In the base drive of a robot, a 51-tooth idler of module 3 (20° pressure angle) has to turn a hollow reducer shaft 2.2 times slower, and this gear sits on that shaft. The axes are 244.5 mm apart. Take the idler's lower face as zero, heights upward: its teeth run from 0 to 30 mm. The shaft's seat is Ø130.04 and begins on a Ø138 shoulder at 12 mm; its key is 18 mm wide, 18 mm long and stands 4 mm proud. A bearing starts at 36 mm, and the housing wall is at radius 178 mm. Peak torque is 330 N m at up to 530 rpm, in grease, reversing all day. Play in the mesh should stay near 0.2 mm. We need 150 a year.

The centre distance settles the teeth: 2 × 244.5 / 3 − 51 = 112. At 330 N m the tooth force is 330 / 0.168 = 2.0 kN, which is light for a 30 mm face of module 3. Wear from constant reversing matters more, so I use 16MnCr5, hobbed and case-hardened, with the bore ground afterwards to run true to the teeth.

The shaft's shoulder stands 12 mm above the lower edge of the teeth, so the web is 18 mm thick and flush with the top. Below it the gear is recessed, which also saves about 5 kg of spinning steel. The rim keeps its full 30 mm and is at least 14 mm thick under the tooth roots.

The bore is a press fit with an 18 mm keyway. Each tooth is thinned by 0.09 mm, so with an idler cut the same way the mesh has 0.18 mm of play. The tip radius of 171 mm clears the wall by 7 mm.

CAD program (build123d, mm):

```python
"""J1 wheel."""

import math
from collections import namedtuple
from build123d import *

X, Y, Z, ORIGIN = Vector(1, 0, 0), Vector(0, 1, 0), Vector(0, 0, 1), Vector()
J1_MODULE = 3
J1_WHEEL = 112
J1_BACKLASH = 0.03
J1_GEARS = (410, 440)


def facing(at, out):
    """The plane at a point whose normal is out."""
    return Plane(at, x_dir=Y if abs(out.X) > 0.9 else X, z_dir=out)


def belt(wheels):
    """The face inside a belt that runs counter-clockwise round circles (u, v, r); r is negative in a hollow and 0 at a sharp corner."""
    runs, edges = [], []
    for (u0, v0, r0), (u1, v1, r1) in zip(wheels, wheels[1:] + wheels[:1]):
        turn = math.atan2(v1 - v0, u1 - u0) - math.acos((r0 - r1) / math.hypot(u1 - u0, v1 - v0))
        out = Vector(math.cos(turn), math.sin(turn))
        runs.append((Vector(u0, v0) + out * r0, Vector(u1, v1) + out * r1))
    for (a, b), (c, _) in zip(runs, runs[1:] + runs[:1]):
        edges += [Edge.make_line(a, b)] + ([Edge.make_tangent_arc(b, b - a, c)] if (c - b).length > 1e-6 else [])
    return Face(Wire(edges))


def rounded(corners):
    """The face with these corners (u, v) or (u, v, radius); a negative radius is a chamfer."""
    if sum(a[0] * b[1] - b[0] * a[1] for a, b in zip(corners, corners[1:] + corners[:1])) < 0:
        corners = corners[::-1]
    wheels = []
    for before, here, after in zip(corners[-1:] + corners[:-1], corners, corners[1:] + corners[:1]):
        p, r = Vector(here[:2]), here[2] if len(here) > 2 else 0
        a, b = (Vector(before[:2]) - p).normalized(), (Vector(after[:2]) - p).normalized()
        if r < 0:
            wheels += [(*tuple(p - way * r)[:2], 0) for way in (a, b)]
            continue
        centre = p + (a + b).normalized() * (r / math.sin(math.radians(a.get_angle(b)) / 2)) if r else p
        wheels.append((centre.X, centre.Y, math.copysign(r, b.cross(a).Z)))
    return belt(wheels)


def oblong(u0, v0, u1, v1, r=0):
    return rounded([(u0, v0, r), (u1, v0, r), (u1, v1, r), (u0, v1, r)])


def peg(at, out, diameter, z0, z1):
    return Solid.make_cylinder(diameter / 2, z1 - z0, facing(at + out * z0, out))


def section(*corners):
    """A half section with its chamfers drawn out."""
    points = []
    for before, here, after in zip(corners[-1:] + corners[:-1], corners, corners[1:] + corners[:1]):
        p = Vector(here[:2])
        points += [p + (Vector(q[:2]) - p).normalized() * here[2] for q in (before, after)] if len(here) > 2 else [p]
    return [(round(p.X, 4), round(p.Y, 4)) for p in points]


Gear = namedtuple("Gear", "module teeth backlash z0 z1 section keyway relief", defaults=(None, None))  # keyway: width, reach from the axis, from, to (DIN 6885); relief: diameter, from, to


def tip(module, teeth):
    return module * (teeth + 2) / 2


def tooth_gaps(gear):
    """The pieces of metal that the hob takes away, one for each gap."""
    pitch, alpha, m = gear.module * gear.teeth / 2, math.radians(20), gear.module
    base, root, outside = pitch * math.cos(alpha), pitch - 1.25 * m, pitch + 1.1 * m
    involute = lambda a: math.tan(a) - a
    half = lambda r: math.pi / gear.teeth - (math.pi / 2 - gear.backlash) / gear.teeth - involute(alpha) + involute(math.acos(min(base / r, 1)))
    radii = [root + (outside - root) * k / 6 for k in range(7)]
    left, right = ([Vector(r * math.cos(half(r)), side * r * math.sin(half(r)), gear.z0 - 0.5) for r in radii] for side in (1, -1))
    gap = Face(Wire([Edge.make_spline(right), Edge.make_line(right[-1], left[-1]), Edge.make_spline(left[::-1]), Edge.make_line(left[0], right[0])]))
    gap = Solid.extrude(gap, Z * (gear.z1 - gear.z0 + 1))
    return [gap.moved(Rot(0, 0, 360 * (k + 0.5) / gear.teeth)) for k in range(gear.teeth)]


J1_FACE = J1_GEARS[1] - J1_GEARS[0]
J1_WHEEL_GEAR = Gear(J1_MODULE, J1_WHEEL, J1_BACKLASH, 0, J1_FACE, section(
    (65, 12, 1), (146, 12), (150, 0), (tip(J1_MODULE, J1_WHEEL), 0, 0.5), (tip(J1_MODULE, J1_WHEEL), J1_FACE, 0.5), (65, J1_FACE, 1)), (18, 69.4, 12, J1_FACE))
gear = J1_WHEEL_GEAR

with BuildPart() as wheel:
    revolve(Plane.XZ * rounded(gear.section), Axis.Z)
    if gear.keyway:
        wide, reach, z0, z1 = gear.keyway
        extrude(Pos(0, 0, z0) * oblong(0, -wide / 2, reach, wide / 2), z1 - z0, dir=Z, mode=Mode.SUBTRACT)
    if gear.relief:
        add(peg(ORIGIN, Z, *gear.relief), mode=Mode.SUBTRACT)
    add(tooth_gaps(gear), mode=Mode.SUBTRACT)

result = wheel.part
```
